Where a thin lead turns into the tilt axis of a drone's camera mount, it lies open to knocks and snagging. Cover it.

The cover stands on the outer face of a bracket, a 5 mm thick tongue with a round end of 26 mm diameter about the tilt axis. That face and that axis are the datum. An 8 mm hole on the axis leads inward. The lead, 1.8 mm thick, arrives from behind, running parallel to the face and 3.2 mm above it, then swings out and turns down into the hole with a bend of about 6 mm radius. It must not be pinched.

Behind the tongue, the motor has four M3 threads, 4.5 mm deep, on a 19 mm circle at 45° to the lead; the tongue has clearance holes to match. The bracket's sleeve begins 26 mm behind the axis. There is no load beyond handling. Both ends of the axis need one: 200 a year. At the other end an idler housing takes the motor's place, with the same four threads, 5 mm deep.

The same four screws can hold motor, bracket and cover, so the cap needs no fixings of its own. It is sintered from PA12, light and without tooling for 200 a year. PA12 creeps under the screw heads and their tension falls, so the screws must be set with thread locker, or the motor could work loose.

The body is 34 mm across and 15.5 mm high over all, with edges rounded to 2.5 mm so that nothing snags. It stands on a 4 mm high neck of 26 mm, matching the tongue's end.

A channel 7 mm wide and 9.5 mm high runs from the axis out through the back, tall enough for the lead's bend. Its width leaves about 1.5 mm of wall to the screw holes on each side.

A recess 26 mm across and 4 mm deep sinks the screw heads and leaves a 2 mm roof over the channel. M3 × 20 screws then pass 11.5 mm of cap and 5 mm of tongue and enter the motor by 3.5 mm.

The part in build123d (millimetres):

```python
"""Tilt cap. Covers the leads where they turn into the tilt axis; they come from -y."""

import math
from build123d import *

M3_CLEAR = 3.3
DRIVE_BASE_PCD = 19
TONGUE_H = 26
CAP_D, CAP_H, CAP_NECK, CAP_RECESS, CAP_WAY, CAP_EDGE = 34, 15.5, 4, (26, 4), (7, 9.5), 2.5
ON = (Align.CENTER, Align.CENTER, Align.MIN)
CUT = Mode.SUBTRACT


def polar(radius, angle, side=0):
    """The point at a radius and angle, moved sideways."""
    c, s = math.cos(math.radians(angle)), math.sin(math.radians(angle))
    return radius * c - side * s, radius * s + side * c


def bolt_circle(diameter):
    return [polar(diameter / 2, 45 + 90 * k) for k in range(4)]


def bores(points, diameter, z0, z1):
    with Locations(*[(x, y, z0) for x, y in points]):
        Cylinder(diameter / 2, z1 - z0, align=ON, mode=CUT)


with BuildPart() as cap:
    with Locations((0, 0, CAP_NECK)):
        Cylinder(CAP_D / 2, CAP_H - CAP_NECK, align=ON)
    fillet(cap.edges().filter_by(GeomType.CIRCLE), CAP_EDGE)
    Cylinder(TONGUE_H / 2, CAP_NECK, align=ON)
    bores([(0, 0)], CAP_RECESS[0], CAP_H - CAP_RECESS[1], CAP_H)
    bores(bolt_circle(DRIVE_BASE_PCD), M3_CLEAR, 0, CAP_H)
    with BuildSketch():
        with Locations((0, -CAP_D / 2)):
            SlotCenterToCenter(CAP_D, CAP_WAY[0], rotation=90)
    extrude(amount=CAP_WAY[1], mode=CUT)

result = cap.part
```
